A drone's rotor sits at the end of a hinged arm, and this piece spans the gap between hinge and motor. Distances run outward from the hinge axis.

- Inner socket: 25 mm bore from -2 to 40, with a 3.2 mm rivet at 25 on the left and right.
- Outer socket: 25 mm bore from 313 to 340, with one 3.2 mm rivet at 325. It enters from above, leaning 3° to the left as one looks outward.
- Both sockets are also glued.
- The rotor's axis is at 373 and it pulls up with 25 N. It may rise by 1.2 mm at most through bending of this piece.
- Two 3.8 mm leads and one of 1.8 mm pass inside.
- Outdoor use; 12,000 a year.

The leads ask for a tube and the sockets set its outside, which leaves wall and material. With aluminium and a 0.8 mm wall, the second moment of area is about 4,300 mm⁴. Over the 333 mm from the inner socket's mouth to the rotor, 25 N bends it by 25 × 333³ / (3 × 70,000 × 4,300) = 1.0 mm. A 0.5 mm wall would give 1.6 mm, too much. Stress is only 24 MPa, so 6061-T6 is ample.

It is sawn from drawn tube to 342 mm, which fills both sockets to their floors. The outside is ground to 24.95 mm so that it slides in with room for glue, and each end has a 0.3 mm lead-in. The three rivet holes are 3.3 mm, drilled in a jig because the outer one leans 3° from upright. Anodising protects it outdoors.

The model, in FreeCAD:

```python
"""Arm tube CW, for a rotor that turns clockwise. x runs outward from the tube's inner end, which lies at -2 from the hinge axis; z is up."""

import math
import FreeCAD as App
import Part
from FreeCAD import Vector

FIT = 0.05  # ground off the outside diameter
RIVET_HOLE = 3.3
TUBE_D = 25
ARM_WALL = 0.8
TUBE_LEAD = 0.3
ROOT_FLOOR = -2
ROOT_RIVET = 25
MOTOR_X = 373
CANT = 3  # sideways lean of the rotors
TUBE_END = MOTOR_X - 33
POD_RIVET = -48
X, Y, Z = Vector(1, 0, 0), Vector(0, 1, 0), Vector(0, 0, 1)
SIDES = (1, -1)


def drill(shape, holes):
    tools = [Part.makeCylinder(d / 2, depth + 0.5, at - along * 0.5, along) for at, along, d, depth in holes]
    return shape.cut(tools)


def tube_profile(d, length):
    """(radius, x) along a ground tube's outside, with a lead-in at each end."""
    r = (d - FIT) / 2
    return [(r - TUBE_LEAD, 0), (r, TUBE_LEAD), (r, length - TUBE_LEAD), (r - TUBE_LEAD, length)]


def arm_tube_holes(hand):
    """(at, along, diameter, depth) of each rivet hole."""
    r, up = (TUBE_D - FIT) / 2, App.Rotation(X, hand * CANT).multVec(Z)
    return [
        *[(Vector(ROOT_RIVET - ROOT_FLOOR, s * r, 0), Y * -s, RIVET_HOLE, 3) for s in SIDES],
        (X * (MOTOR_X + POD_RIVET - ROOT_FLOOR) + up * r, up * -1, RIVET_HOLE, 3),
    ]


d = TUBE_D
length = TUBE_END - ROOT_FLOOR
holes = arm_tube_holes(-1)
wall = ARM_WALL

profile = [(d / 2 - wall, 0), *tube_profile(d, length), (d / 2 - wall, length)]
points = [Vector(x, 0, -r) for r, x in profile]
piece = Part.Face(Part.makePolygon(points + points[:1])).revolve(Vector(0, 0, 0), X, 360)
piece = drill(piece, holes)

result = piece
Part.show(result)
```
